This cover closes the front of a drone's electronics bay against rain and holds its forward sensors; 1,000 are needed a year. Measure from the centreline, the deck and the bay's front rim. The rim is an arch 126 mm wide and 119 high with 7 mm top corners, and its foam gasket, 1.5 mm free, is pressed to 1. Bosses for 2.2 mm screws stand at x ±41, 37 up, 16 ahead of the rim, and at x ±59, 92 up, level with it. The frame's front wall lies 32 ahead and takes two M3 screws at x ±15, 11 below the deck; beyond x ±39 the frame's arm stubs reach deck height. The M3 screws also hold the payload mount's hanger, a 3 mm aluminium sheet that lies on the cover. A bead of non-setting sealant, 2 mm high, is laid on the deck where the cover's foot will meet it. At 98 up, looking forward, sit two 12 mm stereo cameras with a flat (x ±49), a 24 mm pilot camera (x -10) and a 10 x 23 mm range sensor (x 18).

A shell with windows for four sensors, at a thousand a year, is a moulding: PC-ABS, mostly 2 mm thick, with 0.6° draft. It is open at the back and foot, so the core can leave rearward.

The front is 66 mm wide, and 45° cheeks widen it to the arch. The stereo cameras would fall on those slanted cheeks, so each gets an eye with an 18 mm face square to the view, about 10 mm proud of the cheek. The camera holes have a flat to keep the picture level. It has 0.1 mm of play, in which a camera could roll by almost 5°, so each is pressed down on its flat while the adhesive sets.

The upper screws lie right beside the eyes. A 5 mm scallop along each eye lets the driver reach them. The rim stops 1 mm short of the bay while the screw bosses touch, so the bosses set the gasket's squeeze, whatever the screw torque. In front, an apron hangs over the frame's wall and is clamped between it and the hanger by the two M3 screws. At the sides the cheeks end at deck height, on the arm stubs, where the sealant closes the joint.

CAD program (build123d, mm):

```python
"""Nose cover. The centreline is x = 0, the deck z = 293 and the bay's front rim y = -102; forward is -y."""

import functools
import math
from build123d import *

WALL = 2  # mouldings
DRAFT = 0.6
M3_CLEAR = 3.4
BOND = 0.2  # play of a bonded seat, on the diameter
DECK_Z = 293
HULL_Z = 264
BODY_HALF, BODY_TOP, BODY_CORNER = 63, 412, 7
NOSE_Y, NOSE_HALF, NOSE_SLOPE, NOSE_SEAM, NOSE_BLEND, APRON_HALF = -136, 33, 45, -102, 7, 39
NOSE_GAP = 1
NOSE_RIM = NOSE_SEAM - NOSE_GAP
SENSOR_Z, EYE_X, EYE_Y, EYE_D, EYE_ROOT = 391, 49, -130, 18, (26, 38)
PILOT_X, PILOT_RING_D, PILOT_D, PILOT_PROUD = -10, 31, 24, 4
RANGER_X, RANGER_W, RANGER_L, RANGER_PROUD = 18, 10, 23, 3.5
CAMERA_D = 12
CAMERA_FLAT = 5.4
SENSOR_BARREL = 2.7
RANGER_BODY = 7
CHEEK, CHEEK_DEEP = [(39, 297), (70, 297), (70, 372), (58, 372), (39, 358)], 0.5  # the sunk panel, in x and z
NOSE_DEEP = NOSE_SEAM - NOSE_Y + 2
NOSE_LOW_SCREW = (41, 330, -130.5, -118)  # x, z, y of the head's seat, y where the bosses meet
NOSE_HIGH_SCREW = (59, 385, -109, NOSE_SEAM)  # beside the eye, at the end of a scallop
NOSE_BOSS_D, NOSE_BOSS_L, NOSE_BOSS_FLARE, SCALLOP_D, SCALLOP_WALL = 12, 9, 17, 5, 1.4  # each screw's boss flares out into the cheek
LAMP_D = 12
HANGER_X = 15
HANGER_Z = 282
DOWN = (0, 0, -1)
FORE = (0, -1, 0)
AFT = (0, 1, 0)
CUT = Mode.SUBTRACT


def tan(angle):
    return math.tan(math.radians(angle))


def both(half):
    """A closed outline from its half at +x."""
    return [*half, *((-x, y) for x, y in reversed(half))]


def facing(at, along, x=None):
    """The place at a point whose z points along."""
    return Location(Plane(at, z_dir=along) if x is None else Plane(at, x_dir=x, z_dir=along))


def level(z):
    return Plane.XY.offset(z)


def front(y):
    """The upright plane at y, seen from the nose: its axes are x and z, and it faces forward."""
    return Plane.XZ.offset(-y)


def side(x):
    """The upright plane at x: its axes are y and z."""
    return Plane.YZ.offset(x)


def outline(points, corner=0, inset=0):
    with BuildSketch() as sketch:
        Polygon(*points, align=None)
        if corner:
            fillet(sketch.vertices(), corner)
        if inset:
            offset(amount=-inset, kind=Kind.INTERSECTION)
    return sketch.sketch


def rounded(width, height, corner, at=(0, 0)):
    with BuildSketch() as sketch, Locations(at):
        if corner >= min(width, height) / 2:
            SlotOverall(max(width, height), min(width, height), rotation=90 * (height > width))
        else:
            RectangleRounded(width, height, corner)
    return sketch.sketch


def circle(d, at=(0, 0)):
    with BuildSketch() as sketch, Locations(at):
        Circle(d / 2)
    return sketch.sketch


def prism(sketch, plane, height, draft=0, edge=0):
    """The sketch raised from the plane (sunk, if height is negative), narrowing by draft, its far edge rounded."""
    face = plane * sketch.face()
    way = plane.z_dir * math.copysign(1, height)
    with BuildPart() as part:
        extrude(face if face.normal_at().dot(way) > 0 else -face, amount=abs(height), taper=draft)
        if edge:
            fillet(part.faces().sort_by(Axis(plane.origin, way))[-1].edges(), edge)
    return part.part


def peg(at, along, d, length, draft=0):
    """A round pin or hole of diameter d at its root."""
    plane = Plane(at, z_dir=along)
    return Solid.make_cone(d / 2, d / 2 - length * tan(draft), length, plane) if draft else Solid.make_cylinder(d / 2, length, plane)


def flatted(d, flat):
    """A circle with one flat, which lies at +x."""
    with BuildSketch() as sketch:
        Circle(d / 2)
        split(bisect_by=side(flat), keep=Keep.BOTTOM)
    return sketch.sketch


def nose_line(inset=0):
    """The nose's front corner and a far point of its slanted cheek, in plan."""
    x, y = NOSE_HALF - inset * tan(NOSE_SLOPE / 2), NOSE_Y + inset
    return (x, y), (x + 50, y + 50 * tan(NOSE_SLOPE))


def camera_hole(seat, depth=4):
    """A seat's z points out through the wall; the flat keeps the camera's rows in line."""
    return prism(flatted(CAMERA_D + BOND, CAMERA_FLAT + BOND / 2), Plane(seat).offset(-0.5), depth)


def ranger_hole(seat, depth=4):
    return prism(rounded(RANGER_W + BOND, RANGER_L + BOND, RANGER_L), Plane(seat).offset(-0.5), depth)


def lamp_hole(seat):
    return prism(circle(LAMP_D + BOND), Plane(seat).offset(-0.5), 4)


def sensor_holes(seats):
    return [hole(seat) for hole, row in zip((camera_hole, ranger_hole, lamp_hole), seats) for seat in row]


NOSE_SEATS = ([facing((x, EYE_Y + 1.5 * WALL, SENSOR_Z), FORE, DOWN) for x in (-EYE_X, EYE_X)],
              [facing((RANGER_X, NOSE_Y - RANGER_PROUD + SENSOR_BARREL, SENSOR_Z), FORE, (1, 0, 0))], [])


def arch(low, inset=0):
    """The section that nose and electronics bay share, open below."""
    with BuildSketch() as sketch:
        with Locations((0, low)):
            Rectangle(2 * (BODY_HALF - inset), BODY_TOP - inset - low, align=(Align.CENTER, Align.MIN))
        fillet(sketch.vertices().group_by(Axis.Y)[-1], BODY_CORNER - inset)
    return sketch.sketch


def rim_band():
    """Where the gasket lies between nose and electronics bay."""
    return arch(DECK_Z) - arch(DECK_Z - 10, WALL)


def nose_plan(inset):
    with BuildSketch() as plan:
        Polygon(*both(nose_line(inset)), align=None)
        fillet(plan.vertices().group_by(Axis.Y)[0], NOSE_BLEND - inset)
    return plan.sketch


def nose_form(inset):
    with BuildPart() as form:
        add(prism(nose_plan(inset), level(HULL_Z - 20), BODY_TOP - HULL_Z + 30))
        add(prism(arch(HULL_Z - 10 - inset, inset), front(NOSE_SEAM), NOSE_DEEP, DRAFT), mode=Mode.INTERSECT)
        brow = [e for e in form.edges() if e.bounding_box().max.Y < NOSE_SEAM - 1 and e.bounding_box().max.Z > BODY_TOP - BODY_CORNER - 1
                and (e.bounding_box().min.Z > BODY_TOP - BODY_CORNER - 1 or abs(e.center().X) > BODY_HALF - inset - 1)]
        fillet(brow, inset / 2 or 2.2)
        for x in (-EYE_X, EYE_X):
            with BuildSketch(front(NOSE_SEAM - 3)), Locations((x, SENSOR_Z)):
                Ellipse(*(size / 2 - inset for size in EYE_ROOT))
            with BuildSketch(front(EYE_Y + 1.5 * inset)), Locations((x, SENSOR_Z)):
                Circle(EYE_D / 2 - 0.6 * inset)
            loft(ruled=True)
    return form.part


def scallops(wall=0):
    """The driver's way along each eye to the high screw."""
    x, z, seat, _ = NOSE_HIGH_SCREW
    return [peg((s * x, seat + wall, z), FORE, SCALLOP_D + 2 * wall, seat + wall - EYE_Y + 1, -DRAFT) for s in (1, -1)]


@functools.cache
def nose_skin():
    with BuildPart() as skin:
        add(nose_form(0))
        panels = [prism(outline([(s * x, z) for x, z in CHEEK]), front(NOSE_SEAM), NOSE_DEEP) for s in (1, -1)]
        add([panel - prism(outline(both(nose_line(CHEEK_DEEP))), level(HULL_Z), BODY_TOP - HULL_Z) for panel in panels], mode=CUT)
        add(peg((PILOT_X, NOSE_Y, SENSOR_Z), FORE, PILOT_RING_D, PILOT_PROUD, 10))
        add(prism(rounded(RANGER_W + 6, RANGER_L + 6, RANGER_L, (RANGER_X, SENSOR_Z)), front(NOSE_Y), RANGER_PROUD, 12))
        for x, z, seat, _ in (NOSE_LOW_SCREW, NOSE_HIGH_SCREW):
            add([peg((s * x, seat + NOSE_BOSS_L, z), FORE, NOSE_BOSS_D, NOSE_BOSS_L, NOSE_BOSS_FLARE) for s in (1, -1)])
        add(scallops(), mode=CUT)
        lean, tip = NOSE_DEEP * tan(DRAFT), NOSE_SEAM + 1 - NOSE_DEEP
        add(prism(outline([(NOSE_SEAM + 1, HULL_Z), (tip, HULL_Z + lean), (tip, 200), (NOSE_SEAM + 1, 200)]), side(-80), 160), mode=CUT)
        for s in (1, -1):  # the cheeks stand on the front stubs
            notch = outline([(s * APRON_HALF, 230), (s * 90, 230), (s * 90, DECK_Z + lean), (s * (APRON_HALF - lean), DECK_Z + lean)])
            add(prism(notch, front(tip), -NOSE_DEEP, DRAFT), mode=CUT)
        split(bisect_by=front(NOSE_RIM), keep=Keep.TOP)
    return skin.part


@functools.cache
def make_nose():
    with BuildPart() as nose:
        add(nose_skin())
        add(nose_form(WALL) - scallops(SCALLOP_WALL), mode=CUT)
        for x, z, seat, meet in (NOSE_LOW_SCREW, NOSE_HIGH_SCREW):
            add([peg((s * x, seat + 1, z), AFT, 6.4, meet - seat - 1, DRAFT) for s in (1, -1)])
            add([peg((s * x, meet, z), FORE, 2.8, meet - seat + 1, DRAFT) for s in (1, -1)], mode=CUT)
        add(prism(rim_band(), front(NOSE_RIM), -NOSE_GAP), mode=CUT)
        add(sensor_holes(NOSE_SEATS), mode=CUT)
        add(prism(rounded(RANGER_W + 2.4, RANGER_L + 2.4, RANGER_L), Plane(NOSE_SEATS[1][0]), -RANGER_BODY), mode=CUT)
        add(peg((PILOT_X, NOSE_Y + WALL + 1, SENSOR_Z), FORE, PILOT_D + BOND + 0.1, 8, DRAFT), mode=CUT)
        add([peg((x, NOSE_Y - 1, HANGER_Z), AFT, M3_CLEAR, 4) for x in (-HANGER_X, HANGER_X)], mode=CUT)
    return nose.part


result = make_nose()
```
